- Gives a lip seal its running surface where a robot's shoulder gear leaves its oil-filled box, and passes bearing preload from hub to bearing.
- Datum: the hub's shoulder, counting toward the gearbox.
- Hub spigot: 76.16 mm in diameter, 0 to 5 mm.
- Gear neck: 76.23 mm, from 5 mm on. The ring must stay on it when the hub is removed, and let no oil past.
- A shim, 85 mm across, begins at 9.5 mm; the bearing lies behind it.
- The cover has a 110 mm bore for a standard seal 7 mm wide, at 2 to 9 mm. Its lip runs near 7 mm, and it is pushed on from the hub's side.
- Up to 120°/s, back and forth, with weld dust outside.
- 2,400 a year.

The seal would wear a groove in soft steel, all the more with weld dust at its lip. A separate ring lets me harden just the surface that matters, and renew it without touching the gear.

It is turned from 16MnCr5 tube, case-hardened, and plunge-ground so that no spiral marks pump oil past the lip.

A 90 × 110 × 7 seal fits the cover, so the outside is 90 mm and the wall 6.9 mm. The bore is 76.2 mm: it presses on the gear's neck with 0.03 mm, and still takes the hub's spigot with 0.04 mm of play. One ring thus centres the hub on the gear.

At the hub's end a ramp of 20°, 2 mm deep and 5.5 mm long, opens the lip as the seal slides on. The full diameter begins there and carries the lip at 7 mm. The face left inside the ramp is about 4.4 mm wide, enough to pass the preload.

The model, in CadQuery:

```python
"""Seal ring, turned about z. The hub's shoulder, the brief's datum, lies at z = 52, and z counts toward the gearbox."""

import math
import cadquery as cq

SHIM = 0.5
LEAD_IN, SEAL_RAMP = 0.5, 20

HUB_END = 62
OUTPUT_D = 76.2
HUB_D = 90
HUB_SHOULDER = 52

ramp = 2
ramp_length = round(ramp / math.tan(math.radians(SEAL_RAMP)), 1)
inner, outer = OUTPUT_D / 2, HUB_D / 2
end = HUB_END - SHIM

# A section of (radius, z) points turned about z.
section = [
    (outer - ramp, HUB_SHOULDER),
    (outer, HUB_SHOULDER + ramp_length),
    (outer, end - LEAD_IN),
    (outer - LEAD_IN, end),
    (inner + LEAD_IN, end),
    (inner, end - LEAD_IN),
    (inner, HUB_SHOULDER + LEAD_IN),
    (inner + LEAD_IN, HUB_SHOULDER),
]

result = cq.Workplane("XZ").polyline(section).close().revolve(360, (0, 0, 0), (0, 1, 0))
```
